The plastic front door of an instrument needs an inner plate that shields it from a 75 W halogen lamp and joins it to its hinge and latch. Sizes in mm: x back from the housing seam, y left from the middle seen from the front, z up from the bench.

- Door bosses end at x = -26.7, at y = ±140, z = 292 and 385. The door is 333 wide inside.
- The lamp's socket reaches forward to x = -22 at y = 69, z = 360; the lamp runs at up to 250 °C.
- A hinge plate lies behind, front face x = -24.7, y = 94 to 128.6, z = 272 to 452, with M4 threads at y = 102 and 122, z = 290 and 434.
- A fixed latch arm, 12 high, passes at y = -156 to -153.4, z = 310. Its barb reaches y = -159.2 and hooks in front of the plate. The arm may bend 4 at most.
- A switch plunger presses on the rear face at y = -153, z = 345.
- Door vents at z = 402 to 444 need a free air path.
- Yearly need: 1,200.

With the lamp's socket at x = -22 and the door's bosses at -26.7, there are 4.7 mm for the shield. A 2 mm steel sheet against the bosses leaves 2.7 mm to the socket. Steel stands the heat and is stiff enough to carry the hinge. It is laser cut, folded and powder coated.

The sheet is solid in front of the lamp. Air passes above it, through four windows of 52 x 40 mm at the height of the door's vents.

The latch needs no separate keeper. Its barb hooks a slot edge at y = -157, an overlap of 2.2 mm. The slot is 7.5 mm wide, so its far edge stops the arm after 3.9 mm and a screwdriver cannot overbend it.

Top and bottom edges fold back by 20 mm to keep the wide plate flat. These folds end at y = ±128.6, level with the hinge plate's edge, and leave the space beyond free for the hinge arms.

The model, in CadQuery:

```python
"""Door liner."""

from math import sqrt
import cadquery as cq

WIDTH = 340
COVER_T = 1.5
SEAM = 0.5
GAP = 1
KEYHOLE_Z = 310
SHEET = 2
LEG = 20
LINER_X, LINER_W, LINER_Z0, LINER_Z1 = -26.7, 326, 267, 457
HINGE_X = 13
HINGE_Y = 157
HINGE_Z0 = 272
HINGE_Z1 = 452
NECK_R = 41
NECK_W = 15
STANDOFF = 12
YOKE_Y = HINGE_Y - sqrt((NECK_R - NECK_W / 2)**2 - (HINGE_X - LINER_X - SHEET - LEG)**2)
BOTH = (-1, 1)

LATCH_Y = STANDOFF + COVER_T + SEAM - WIDTH / 2
YOKE_SCREWS = [(y, z) for y in (102, 122) for z in (HINGE_Z0 + 18, HINGE_Z1 - 18)]
LINER_SCREWS = [(s * 140, z) for s in BOTH for z in (292, 385)]


def flange(body, z, out, length, leg=LEG, t=SHEET):
    """Folds an edge at a radius of one thickness, with a relief at each end. z lies on the outer corner."""
    plane = cq.Plane(origin=(LINER_X, 0, z), xDir=(0, 0, out), normal=(0, out, 0))
    relief = (
        cq.Workplane(plane)
        .center(-1.5 * t, t / 2)
        .rect(3 * t, t)
        .extrude(length / 2 + t, both=True)
    )
    fold = (
        cq.Workplane(plane)
        .moveTo(-3 * t, 0)
        .lineTo(-2 * t, 0)
        .tangentArcPoint((0, 2 * t), relative=False)
        .lineTo(0, leg)
        .lineTo(-t, leg)
        .lineTo(-t, 2 * t)
        .tangentArcPoint((-2 * t, t), relative=False)
        .lineTo(-3 * t, t)
        .close()
        .extrude(length / 2, both=True)
    )
    return body.cut(relief).union(fold)


sheet = cq.Workplane("YZ", origin=(LINER_X, 0, 0))

liner = (
    sheet.center(0, (LINER_Z0 + LINER_Z1) / 2)
    .rect(LINER_W, LINER_Z1 - LINER_Z0)
    .extrude(SHEET)
)
for z, out in ((LINER_Z0, -1), (LINER_Z1, 1)):
    liner = flange(liner, z, out, 2 * YOKE_Y)

# its far edge stops the latch
keeper = (
    sheet.center(LATCH_Y - GAP + 3.75, KEYHOLE_Z)
    .rect(7.5, 16)
    .extrude(SHEET)
    .edges("|X")
    .fillet(1)
)
vents = (
    sheet.center(-30, 420)
    .rarray(60, 1, 4, 1)
    .rect(52, 40)
    .extrude(SHEET)
    .edges("|X")
    .fillet(3)
)
liner_holes = sheet.pushPoints(LINER_SCREWS).circle(5.5 / 2).extrude(SHEET)
yoke_holes = sheet.pushPoints(YOKE_SCREWS).circle(4.8 / 2).extrude(SHEET)

result = liner.cut(keeper).cut(vents).cut(liner_holes).cut(yoke_holes)
```
